Please design the rear half of an electronic pipette's handle, 5,000 a year, wiped with ethanol. Datum: motor axis at the handle's lower end, z up, y rearward, seam at y = 0. It continues the front half's skin: 37 mm wide, hook to x = −46, 15 deep. The front half's tongue enters 1.2, 1 to 1.9 under the skin; its pilots for 2.2 mm screws are at (x, z) (±10.4, 14.4), (4.3, 85.4), (−40, 93.6).

It holds:
- motor frame: flange 20 × 21 × 2.5 from z = 6.5, collar 18 across below it
- motor: 20 across, z = 26 to 43
- ejector rod: 3 across, x = 14.6; its button stops at z = 75 under 45 N; its spring, 4.8 across, stands at z = 39.5
- board: rear face y = −6.5, screws at (±9.3, 45.9), (−13, 88.3)
- encoder: 10.8 wide, M7 bush, shoulder at (−4.8, 90.3), nut 1.5 higher, pushed with 4 N
- cell: 20 × 31.5 × 6 at (1, 66)
- top cover: tabs with 2.1 holes at (−33, 98.2), (−4.8, 91.4)
- mode key: stem 2.4 wide at x = −18.2, rear face y = −6.5, down to z = 95.4; needs a backing
- soft port cover in the front half: edge at the seam, inner face x = 18.45, z = 60.3 to 77.1; needs a backing

So many seats in one half call for injection moulding, and PC-ABS is tough enough for a hand tool. The wall is 2 mm. The mould parts at the seam, and the ribs and posts widen toward the wall so that they release. The outer ends of the four grip pads, and of the beads at z = 59.2 and at the foot, slope at 20° to the skin, over 1.5 mm. The skin is already steep there, and ends that rose at 45° would undercut the mould by up to about 0.25 mm. The upright bead's upper end matches them. The front half carries the same pads and beads, so its designer is asked for the same ends.

The four screws go in from behind, so the front stays clean. Their heads sink into 4.6 mm counterbores and seat 4.6 mm behind the seam. A rebate inside the edge takes the front half's tongue.

Two ribs shut in the frame's flange, with 0.1 mm of play above and below at the seam, which their draft takes up toward the wall. A forked bracket, about 1.5 mm thick at the bush, lies between the encoder's shoulder and nut, so a push on the knob goes into the shell and not into the solder joints. A rib with its top at z = 75 stops the ejector button. Three long posts carry the board, two ribs flank the cell, and tapered pegs enter the cover's tabs and draw it down as the handle closes.

The part in CadQuery (millimetres):

```python
"""Back shell."""

import math
import cadquery as cq

DRAFT = 0.7
SLOPE = math.tan(math.radians(DRAFT))
PILOT, SCREW_HOLE, BOSS, SCREW_SEAT = 1.8, 2.4, 4.6, 4.6  # for tapping screws 2.2; those of the shells go in from behind
EJECT = 6
ROD_X = 14.6
ROD_D = 3
BUTTON_AT = 81
HANDLE_ROWS = [
    (-46.3, 112, -37, 112), (-46.3, 103, -37, 103), (-46.3, 96, -37, 98.5), (-46.2, 90, -37, 96.2), (-44.8, 84.2, -37, 95),
    (-40.8, 88.3, -36.3, 95.1), (-35, 91.5, -33.5, 95.6), (-28, 91.1, -27, 95.6), (-21.3, 87.2, -18, 92.5), (-17.6, 80.5, -9, 86),
    (-17.4, 72, -4.5, 74), (-17.2, 55, -3.5, 55), (-17, 30, -3, 30), (-16.6, 12, -3, 12), (-16.4, 5.5, -3, 6), (-15.6, 0.4, -2.7, 3.9),
    (-9, 0.4, -1.5, 3.9), (2, 0, 1.5, 3.5), (11, 0, 3.2, 3.5), (15.5, 0, 4.2, 3.5), (18.7, 0, 5, 3.5), (18.8, 3.2, 5, 5.5), (19.3, 12, 5.2, 12),
    (20.1, 30, 5.5, 30), (20.5, 48, 6, 48), (20.4, 70, 6, 70), (20.4, 90, 6, 90), (20.4, 112, 6, 112)]
COVER_SEAM = [(-50, 97.3), (-37, 99.9), (-25, 100.2), (-16, 98.6), (-8, 95.8), (1, 91.5), (10, 87.1), (24, 80.8)]
HANDLE_Y, WALL, RELIEF = 15, 2, 0.55  # half depth
PADS, PAD_TOP, PAD_PITCH, PAD_H = 5, 52.6, 9.8, 6.8
END_SLOPE = math.tan(math.radians(20))  # of the pads' and beads' outer ends: on the steep skin there, 45° would undercut the mould
BEADS = [((8.2, 59.2), (18.6, 59.2), 1.7), ((9.6, 61.5), (9.6, 82.8), 1.6), ((13, 5.6), (16.4, 5.6), 4)]  # raised: across at z = 59.2, upright at x = 9.6, and at the foot
SEAMS = [((-16.6, 75.8), (-9.3, 67)), ((-15.7, 12.5), (2.6, 12.5)), ((3.3, 12), (3.3, 1.5))]  # root of the hook, and round the heel
CREASES = [((-36.5, 93.6), (-28, 94.4), (-20.5, 92.3), (-14.2, 86), (-12.1, 77.5), (-11.5, 71.5)), ((5, 57.5), (8.2, 8))]  # round the finger's hollow, and along the pads
USB_Z = 69.5
HANDLE_SCREWS = [(-10.4, 14.4), (10.4, 14.4), (4.3, 85.4), (-40, 93.6)]
COVER_PEGS = [(-33, 98.2), (-4.8, 91.4)]
TAB_HOLE = 2.1
KNOB_X = -4.8
KEY_X = -18.2
KEY_GUIDE_Z = 97.4
COLLAR = 18
FLANGE_AT = 6.5
FLANGE_T = 2.5
FLANGE_W = 20
MOTOR_D = 20
MOTOR_RIB = 39.5
CELL_X = 1
CELL_Z = 66
CELL_W = 20
CELL_T = 6
TAPE_T = 1
CELL_Y = HANDLE_Y - WALL - TAPE_T - CELL_T / 2
BOARD_Y = -6.5
ENCODER_AT = 90.3
BUSH = 7
BRACKET_T = 1.5
ENCODER_W = 10.8
BOARD_SCREWS = [(-9.3, 45.9), (9.3, 45.9), (-13, 88.3)]


def joined(shapes):
    first, *rest = shapes
    return first.fuse(*rest).clean()


def box(x0, x1, y0, y1, z0, z1):
    return cq.Solid.makeBox(x1 - x0, y1 - y0, z1 - z0, cq.Vector(x0, y0, z0))


def rib(x0, x1, z0, z1):
    """A rib that thickens from the seam toward the front wall."""
    grow = HANDLE_Y * SLOPE
    return (
        cq.Workplane("XZ", origin=((x0 + x1) / 2, 0, (z0 + z1) / 2))
        .rect(x1 - x0, z1 - z0)
        .workplane(offset=HANDLE_Y)
        .rect(x1 - x0 + 2 * grow, z1 - z0 + 2 * grow)
        .loft(ruled=True)
        .val()
    )


def post(x, z, d, y0, y1, draft=DRAFT):
    """A boss or hole along Y, d across at y0, that widens toward y1."""
    length = abs(y1 - y0)
    return cq.Solid.makeCone(d / 2, d / 2 + length * math.tan(math.radians(draft)), length,
                             cq.Vector(x, y0, z), cq.Vector(0, y1 - y0, 0))


def bore(x, y, d, z0, z1):
    return cq.Solid.makeCylinder(d / 2, z1 - z0, cq.Vector(x, y, z0))


def pilot(x, z, mouth, end):
    return post(x, z, PILOT - 0.15, end, mouth)


def shrunk(points, wall):
    """An anticlockwise polygon, moved inward by wall."""
    corners = [cq.Vector(p) for p in points]
    normals = [cq.Vector(0, 0, 1).cross(b - a).normalized() for a, b in zip(corners, corners[1:] + corners[:1])]
    return [p + (m + n) * (wall / (1 + m.dot(n))) for p, m, n in zip(corners, normals[-1:] + normals, normals)]


def slab(points, y0, y1):
    """An anticlockwise polygon in X and Z, extruded from y0 to y1 with draft."""
    wires = [cq.Wire.makePolygon([cq.Vector(p.x, y, p.y) for p in shrunk(points, abs(y - y0) * SLOPE)], close=True)
             for y in (y0, y1)]
    return cq.Solid.makeLoft(wires, True)


def contour(points, y):
    """The closed line at depth y that the points control, as poles of a cubic B-spline."""
    poles = [cq.Vector(p.x, y, p.y) for p in points]
    last = len(poles) - 3
    knots = [0] * 3 + list(range(last + 1)) + [last] * 3
    through = []  # the curve's points at its knots
    for k in range(3, len(poles) + 1):
        a, b, c = poles[k - 3:k]
        ab = a + (b - a) * ((knots[k] - knots[k - 2]) / (knots[k + 1] - knots[k - 2]))
        bc = b + (c - b) * ((knots[k] - knots[k - 1]) / (knots[k + 2] - knots[k - 1]))
        through.append(ab + (bc - ab) * ((knots[k] - knots[k - 1]) / (knots[k + 1] - knots[k - 1])))
    curve = cq.Edge.makeSpline(
        through,
        tangents=[(poles[1] - poles[0]) * 3, (poles[-1] - poles[-2]) * 3],
        parameters=[float(k) for k in range(last + 1)],
        scale=False,
    )
    return cq.Wire.assembleEdges([curve, cq.Edge.makeLine(poles[-1], poles[0])])


def swelling(outline, flat, depth):
    """A body that swells from its outline at the seam to a flat side, depth in front of it."""
    wires = []
    for k in range(7):
        t = k / 6
        inward, deep = (3 * (1 - t) ** 2 * t * a + 3 * (1 - t) * t ** 2 * b + t ** 3 for a, b in ((0.03, 0.3), (0.68, 0.98)))
        wires.append(contour([o + (f - o) * inward for o, f in zip(outline, flat)], -deep * depth))
    return cq.Solid.makeLoft(wires)


def handle_body(wall=0):
    return swelling(shrunk([r[:2] for r in HANDLE_ROWS], wall), [cq.Vector(r[2:]) for r in HANDLE_ROWS], HANDLE_Y - wall)


HANDLE = handle_body()


def beyond_seam(z):
    """All that lies between the seam of the top cover and the height z."""
    wires = []
    for y in (-40, 0, 40):
        wires.append(
            cq.Workplane("XZ", origin=(0, y, 0))
            .spline([(x, h + abs(y) * SLOPE) for x, h in COVER_SEAM])
            .lineTo(COVER_SEAM[-1][0], z)
            .lineTo(COVER_SEAM[0][0], z)
            .close()
            .val()
        )
    return cq.Solid.makeLoft(wires, True)


def lap(outer, inner, y0, y1):
    """The band of a shell's wall between two depths under its skin, for the lap joint."""
    bands = [cq.Solid.extrudeLinear(contour(shrunk([r[:2] for r in HANDLE_ROWS], wall), y0), [], cq.Vector(0, y1 - y0, 0))
             for wall in (outer, inner)]
    return bands[0].cut(bands[1]).cut(box(-20, 22, -2, 2, -1, 3))


def counterbores(screws):
    return [post(x, z, BOSS, SCREW_SEAT, 20) for x, z in screws]


def handle_bores():
    """Seats for collar, frame, motor and ejector rod, half in each shell."""
    return [bore(0, 0, COLLAR + 0.2, -2, FLANGE_AT + 1), bore(0, 0, 16, FLANGE_AT + 1, 19), bore(0, 0, MOTOR_D + 0.3, 35, 42),
            bore(ROD_X, 0, ROD_D + 0.3, -2, 42)]


def skin_at(x, z):
    """The point of the handle's skin in front of (x, z), and the normal there."""
    inside = cq.Edge.makeLine(cq.Vector(x, -20, z), cq.Vector(x, -1, z)).intersect(HANDLE)
    point = min((v.Center() for v in inside.Vertices()), key=lambda p: p.y)
    face = HANDLE.facesIntersectedByLine((x, -40, z), (0, 1, 0))[0]
    return point, face.normalAt(point).normalized()


def emboss(points, width, height, end_slope=None):
    """A pad with sloping edges that follows the handle's skin through points (x, z); a negative height gives a groove.
    An end_slope eases the last end; the sections then lean over step by step, so that they don't cross on a short bead."""
    last = 3 * len(points)
    spots = cq.Edge.makeSpline([cq.Vector(p) for p in points]).positions([k / last for k in range(last + 1)])
    hits = [skin_at(p.x, p.y) for p in spots]
    wires, rise = [], abs(height)
    for k, (point, normal) in enumerate(hits):
        up = normal * math.copysign(1, height)
        across = up.cross(hits[min(k + 1, last)][0] - hits[max(k - 1, 0)][0]).normalized()
        lean = 1 - (1 + 1 / end_slope) * k / last if end_slope else (k == 0) - (k == last)
        ramp = across.cross(up) * lean
        wires.append(cq.Wire.makePolygon(
            [point + (up + ramp) * h + across * (side * (width / 2 - h)) for h, side in ((-0.4, -1), (-0.4, 1), (rise, 1), (rise, -1))],
            close=True))
    return cq.Solid.makeLoft(wires)


def grip_pad(k):
    z = PAD_TOP - k * PAD_PITCH
    return emboss([(6.8 + 0.6 * k, z), (18.2 - 0.5 * k, z)], PAD_H, RELIEF, END_SLOPE)


def handle_half():
    """What both handle shells share, drawn as the front one."""
    top, side = FLANGE_AT + FLANGE_T + 0.1, FLANGE_W / 2 + 0.15
    ribs = [rib(-side - 1.2, side + 1.2, FLANGE_AT - 1.5, FLANGE_AT - 0.1), rib(-side - 1.2, side + 1.2, top, top + 1.6),
            rib(-side - 1.3, -side, FLANGE_AT - 1, top + 1), rib(side, side + 1.3, FLANGE_AT - 1, top + 1), rib(-20, 22, MOTOR_RIB - 1.3, MOTOR_RIB)]
    ribs += [post(x, z, BOSS, 0, -HANDLE_Y) for x, z in HANDLE_SCREWS]
    ribs += [post(x, z, TAB_HOLE - 0.3, -11.2, -HANDLE_Y, 5) for x, z in COVER_PEGS]
    x, z = HANDLE_SCREWS[-1]
    ribs.append(rib(x - 2.1, x + 2.1, z - 4, z))  # joins the hook's boss to the wall
    ribs = joined(ribs).intersect(handle_body(WALL / 2)).clean()

    half = joined([HANDLE] + [grip_pad(k) for k in range(PADS - 1)] + [emboss(ends, width, RELIEF, END_SLOPE) for *ends, width in BEADS])
    half = joined([half] + [emboss(crease, 0.8, 0.25) for crease in CREASES])
    for seam in SEAMS:
        half = half.cut(emboss(seam, 1, -0.35)).clean()
    half = half.cut(handle_body(WALL)).clean()
    return joined([half, ribs])


bosses = [post(x, z, BOSS + 2.2, SCREW_SEAT - 1.6, HANDLE_Y) for x, z in HANDLE_SCREWS]
bosses += [post(x, z, BOSS - 0.4, BOARD_Y, HANDLE_Y) for x, z in BOARD_SCREWS]
bosses.append(rib(13, 22, BUTTON_AT - EJECT - 1.5, BUTTON_AT - EJECT).mirror("XZ"))  # stop of the ejector button
cheek = ENCODER_W / 2 + 0.15
bracket = [(cheek, -2.5), (cheek + 1.6, -2.5), (cheek + 1.6, BRACKET_T + 0.17), (BUSH / 2, BRACKET_T + 0.17), (BUSH / 2, -0.17), (cheek, -0.17)]
for side in (-1, 1):  # under the encoder's nut, they take the thumb's push
    bosses.append(slab([(KNOB_X + side * x, ENCODER_AT + z) for x, z in bracket[::side]], HANDLE_Y, -4))
bosses.append(post(KNOB_X + cheek + 1.9, ENCODER_AT - 2.3, 3, SCREW_SEAT - 1.6, HANDLE_Y))  # ties the right one to the screw's boss
bosses.append(post(KEY_X, KEY_GUIDE_Z, 2, BOARD_Y + 0.2, HANDLE_Y))  # behind the key's stem
for x in (CELL_X - CELL_W / 2 - 0.8, CELL_X + CELL_W / 2 + 0.8):  # beside the cell
    bosses.append(rib(x - 0.5, x + 0.5, CELL_Z - 10, CELL_Z + 6).mirror("XZ").moved(cq.Location(cq.Vector(0, CELL_Y - 1, 0))))
room = joined([box(-50, 30, -10, 0, 0, 110), handle_body(0.8).mirror("XZ")])
bosses = joined(bosses).intersect(room).clean()

shell = joined([handle_half().mirror("XZ"), bosses])
shell = shell.cut(lap(0.92, WALL + 0.2, -1, 1.35)).clean()
shell = shell.cut(*[post(x, z, SCREW_HOLE, SCREW_SEAT + 1, -1, 1.5) for x, z in HANDLE_SCREWS]).clean()
shell = shell.cut(*counterbores(HANDLE_SCREWS)).clean()
shell = shell.cut(*[pilot(x, z, BOARD_Y, BOARD_Y + 9) for x, z in BOARD_SCREWS]).clean()
port_stop = (
    cq.Workplane("XY", origin=(0, 0, USB_Z - 5.5))
    .polyline([(17.5, -1.2), (18.3, -1.2), (18.6, 1.5), (18.2, 7), (17.4, 7)])
    .close()
    .extrude(BUTTON_AT - EJECT - 1 - (USB_Z - 5.5))
)
shell = joined([shell, port_stop.val()])  # behind the port cover's edge
shell = shell.cut(*handle_bores(), bore(ROD_X, 0, 5.4, 70, 78)).clean()
shell = shell.cut(beyond_seam(120)).clean()

result = cq.Workplane(obj=shell)
```
